In a robot's shoulder, a crank and an arm turn against each other about this pin. Take zero at the bearing face that is farther from the crank, and count toward the crank.
- Bearing: bore 25 mm, from 0 to 23 mm. It turns in the arm; its inner ring goes with the pin and must be held both ways.
- A fixed ring with a 46 mm bore surrounds the pin from 23 to 26 mm. Behind the bearing lies a 1 mm shim with a 42 mm bore, and then a 46 mm bore that ends at a closed wall, 5 mm behind the bearing.
- Crank: a ductile iron hub from 28 to 48 mm, free to be bored inside a circle of nine M10 threads on 84 mm.
- A reducer's flat face closes the hub at 48 mm.
- Radial load at the bearing's middle: 10.4 kN, reversing. Axial load: 1.7 kN.
- The pin must never come loose in service.
- Quantity: 300 a year.

The load hangs 16.5 mm outside the crank, so the pin is a short cantilever. At the bearing's inner shoulder, 10.4 kN x 11.5 mm on a 25 mm section gives 78 MPa, which 42CrMo4 bears easily. The iron round the pin is the harder question.

So the seat grows to 52 mm, with 17 mm of length. The tilting load then presses on its edge with about 115 MPa: 6 x 260 N m / (52 x 17²) plus 12 MPa of direct load. A 31 mm seat would bring nearly 200. The seat is 0.06 mm oversize and pressed in.

A 58 mm head ends 0.3 mm under the reducer's face, so the pin can't walk out that way. Toward the bearing, the head rests in the crank. A 31 mm collar backs the inner ring, and a circlip in a 23.9 mm groove holds its other side. Every diameter is turned from one bar.

CAD program (FreeCAD, mm):

```python
"""Shoulder pin. z runs toward the crank, and the brief's zero, the bearing's far face, is at z = 26."""

import FreeCAD as App
import Part
from FreeCAD import Vector

SNUG = 0.012  # a bearing's seat, k5 or N6; half of it on 10 mm and under
TIGHT = 0.04  # a usual pressed seat is this much over its bore; this pin's is 1.5 times as much
BEARINGS = {"22205": (25, 52, 23)}
OUTPUT_Z = (74, 132)
PIN_BEARING_Z = 26
PIN_BEARING_END = PIN_BEARING_Z + BEARINGS["22205"][2]
CRANK_INNER = 54
PIN_CLIP = (23.9, 1.2, 3.4)  # DIN 471: groove, thickness, width
PIN_SEAT, PIN_HEAD = 52, (58, OUTPUT_Z[0] - 3)  # the pin is pressed into the crank, and its head lies under the reducer's output

start = PIN_BEARING_Z - 3.5
end = OUTPUT_Z[0] - 0.3
edge = 0.3  # chamfer on every outer corner

bearing_radius = (25 + SNUG) / 2
collar_radius = 31 / 2
seat_radius = (PIN_SEAT + 1.5 * TIGHT) / 2
head_radius = PIN_HEAD[0] / 2
groove_radius = PIN_CLIP[0] / 2
groove_start = PIN_BEARING_Z - PIN_CLIP[1] - 0.1


def half_section(points):
    """A face of (radius, z) corners, to be revolved about z."""
    corners = [Vector(r, 0, z) for r, z in points]
    return Part.Face(Part.makePolygon(corners + corners[:1]))


outline = [
    (0, start),
    (bearing_radius - edge, start),
    (bearing_radius, start + edge),
    (bearing_radius, groove_start),
    (groove_radius, groove_start),
    (groove_radius, PIN_BEARING_Z),
    (bearing_radius, PIN_BEARING_Z),
    (bearing_radius, PIN_BEARING_END),
    (collar_radius - edge, PIN_BEARING_END),
    (collar_radius, PIN_BEARING_END + edge),
    (collar_radius, CRANK_INNER),
    (seat_radius - edge, CRANK_INNER),
    (seat_radius, CRANK_INNER + edge),
    (seat_radius, PIN_HEAD[1]),
    (head_radius - edge, PIN_HEAD[1]),
    (head_radius, PIN_HEAD[1] + edge),
    (head_radius, end - edge),
    (head_radius - edge, end),
    (0, end),
]

result = half_section(outline).revolve(Vector(0, 0, 0), Vector(0, 0, 1), 360)
Part.show(result)
```
